- Fills the fog-lamp recess in a toy car's bumper and should look like a silver grille.
- Datum: the bumper's foremost point on the centre line, number plate aside; x across, negative on this side, y rearward; z up from a level 27 below the nose's lower edge under this recess; in mm.
- Nominal recess corners (x, z): (-29.2, 40.6), (-30.9, 46.7), (-48.6, 46.7), (-48.6, 40.5), rounded by 1, the second by 1.5. The recess's walls lie 0.3 outside this outline at y = -1 and close in by 1° toward the floor.
- Its floor slants from y = 4 at x = -29 to y = 10.3 at x = -49. At the holes it lies about 3.5 behind the bumper's curved surface.
- Two 2.1 mm holes, parallel to y, at x = -34 and -44, z = 43.6. They go right through the floor, which is 1.6 thick along y, into free room.
- Knocks from furniture must not catch it, and a child must not pull it out.
- Indoor toy, 100,000 a year.

To keep knocks off it, the front follows the bumper's curve but lies 0.7 mm behind it. The back lies flat on the slanted floor. That leaves a solid body about 3 mm deep at the pegs and thinner toward both ends.

The edge is drawn in 0.3 mm from the recess's nominal outline. With the recess's own allowance and the draft on both pieces, that leaves a gap of 0.4 to 0.6 mm, so that two painted pieces go together without scraping. Three level grooves, 0.7 mm high and 0.6 mm deep, give the look of a grille.

Although the floor slants, the two 2 mm pegs point straight back, along the holes and along the tool's opening. They reach 2.2 mm past the floor and are cemented. So an ABS moulding from a two-plate tool does the job, with silver paint on top.

CAD program (CadQuery, mm):

```python
"""Left fog trim."""

import math
import cadquery as cq

CORE_DRAFT = 0.6
PIN = 2

NOSE = [(0, 16, 55.5), (0.45, 22, 58.8), (1.1, 28, 61.3), (2, 33.8, 63), (3.2, 39, 64.2), (5.5, 45, 65.6), (8.5, 49.4, 66.7), (12, 52.2, 67.5), (16, 53.8, 68.2), (21, 54.6, 68.8), (28, 55.1, 69.3),
        *((37 + 9 * k, 55.5 + 0.3 * k, 69.8 + 0.38 * k) for k in range(6))]  # y, half width, top
NOSE_WIDEST = 44
FOG_EDGE = [(29.5945, 40.898), (48.3, 40.8016), (48.3, 46.4), (31.1278, 46.4)]  # x, z, with 0.3 clearance to the opening
FOG_FLOOR, FOG_PEGS = ((29, 4), (49, 10.3)), [(34, 43.6), (44, 43.6)]


def nose_skin():
    """The nose, lofted from the bumper back."""
    sections = []
    for y, half, top in NOSE:
        side = [(half * (1 - ((NOSE_WIDEST - z) / 49) ** 2.5) ** 0.4, z) for z in (20, 28, 36)]
        side += [(half * math.cos(math.radians(a)) ** 0.4, NOSE_WIDEST + (top - NOSE_WIDEST) * math.sin(math.radians(a)) ** 0.4) for a in (0, 4.5, 17, 34, 52, 68, 80, 87.5)]
        outline = [*side, (0, top), *((-x, z) for x, z in reversed(side))]
        points = [cq.Vector(x, y, z) for x, z in outline]
        spline = cq.Edge.makeSpline(points, parameters=[float(k) for k in range(len(points))])
        sections.append(cq.Wire.assembleEdges([spline, cq.Edge.makeLine(points[-1], points[0])]))
    return cq.Workplane(obj=cq.Solid.makeLoft(sections))


def floor_y(floor, x):
    (x0, y0), (x1, y1) = floor
    return y0 + (y1 - y0) * (x - x0) / (x1 - x0)


def before(floor):
    """All that lies in front of a pocket's slanted floor."""
    return (
        cq.Workplane("XY", origin=(0, 0, 20))
        .polyline([(20, -5), (60, -5), (60, floor_y(floor, 60)), (20, floor_y(floor, 20))])
        .close()
        .extrude(50)
    )


def peg(x, z, a, b, d):
    """A peg from a to b along y, with a lead-in at the tip."""
    return (
        cq.Workplane("XZ", origin=(x, a, z))
        .circle(d / 2)
        .extrude(-(b - a - 0.3))
        .faces(">Y")
        .workplane()
        .circle(d / 2)
        .extrude(0.3, taper=40)
    )


def make_right_fog_trim():
    nose = nose_skin()
    edge = (
        cq.Sketch()
        .polygon([*FOG_EDGE, FOG_EDGE[0]])
        .vertices(">>X[1]")
        .fillet(1.2)
        .reset()
        .vertices("<X or >X")
        .fillet(0.7)
        .reset()
    )
    trim = (
        cq.Workplane("XZ", origin=(0, 11, 0))
        .placeSketch(edge)
        .extrude(11, taper=CORE_DRAFT)
        .intersect(nose.translate((0, 0.7, 0)))
        .intersect(before(FOG_FLOOR))
    )

    # grooves 0.6 deep, following the skin
    grooves = (
        cq.Workplane("XZ")
        .pushPoints([(39, z) for z in (42.2, 43.6, 45)])
        .rect(15.2, 0.7)
        .extrude(-10)
        .cut(nose.translate((0, 0.7 + 0.6, 0)))
    )
    trim = trim.cut(grooves)

    for x, z in FOG_PEGS:
        y = floor_y(FOG_FLOOR, x)
        trim = trim.union(peg(x, z, y - 0.8, y + 2.2, PIN))
    return trim


result = make_right_fog_trim().mirror("YZ")
```
